- Front cover of a pipetting head that moves up and down in a lab robot. It hides the moving piston bar and keeps fingers off it.
- Datum: the line of the tip cones, and the two fixing holes' height. "Outboard" is away from the neighbouring head.
- Fixing: two M3 tapped holes in the front edge of the head's bridge, on the cone line and 10 mm outboard.
- The head's front is flat. Its cylinder block is 16 mm wide, centred on the cone line, from 140 to 178 mm below the holes. The ejector and tips below that must stay free.
- The side cover's outer face is 15 mm outboard at 134 mm down and 23 mm at 95 mm down, then runs straight up.
- The plane between the two heads is 14 mm inboard; a fixed column starts 43 mm outboard.
- Wiped with 70% ethanol; no load but a hand.
- 300 a year, half of them mirrored.

Nothing loads this cover, so I make it from 3 mm white ABS sheet, cut on a router: a laser would melt its edges and give off toxic fumes. It weighs about 18 g, which suits a part that rides on the head, and it needs no paint.

The outline follows what lies behind it. At the bottom it is 19 mm wide, just over the cylinder block. It then slopes outwards with the side cover to 36.5 mm and runs straight up. It ends 165 mm below the screws, 13 mm short of the block's underside, so the ejector stays free. Its inboard edge keeps 3 mm from the plane between the heads.

Two 3.4 mm holes at the top hold it. Its lower end lies against the flat front of the cylinder block, so a hand can't push that end in. The holes are plain, so the plate can be turned over for the other head.

ABS can craze around screws in ethanol, so repeated wiping is to be tested.

The part in FreeCAD (millimetres):

```python
"""Face plate, seen from the front, for the right head.

x runs outboard from the cone line; y is the height above the bench with the head raised, so the fixing holes lie at y = 704.
"""

import FreeCAD as App
import Part
from FreeCAD import Vector

CLEAR = {2.5: 2.9, 3: 3.4, 4: 4.5, 5: 5.5, 8: 9}  # clearance holes
DECK_Z = 272
Z_TRAVEL = 190
FOOT_Z = DECK_Z + 185
CAP_T = 5
SLIDE_Z = FOOT_Z + CAP_T + Z_TRAVEL
SLIDE_H = 48
BRIDGE_Z = SLIDE_Z + SLIDE_H
FACE_HOLES = [(x, BRIDGE_Z + 4) for x in (0, 10)]


def slab(points, t, radius):
    """A plate with this outline and rounded corners."""
    corners = [Vector(x, y, 0) for x, y in points]
    outline = Part.makePolygon(corners + corners[:1])
    plate = Part.Face(outline).extrude(Vector(0, 0, t))
    upright = [e for e in plate.Edges if e.BoundBox.ZLength > t / 2]
    return plate.makeFillet(radius, upright)


p = slab([(-11, 539), (8, 539), (25.5, 622), (25.5, BRIDGE_Z + 13), (-11, BRIDGE_Z + 13)], 3, 3)
for x, y in FACE_HOLES:
    p = p.cut(Part.makeCylinder(CLEAR[3] / 2, 5, Vector(x, y, -1)))

result = p
Part.show(result)
```
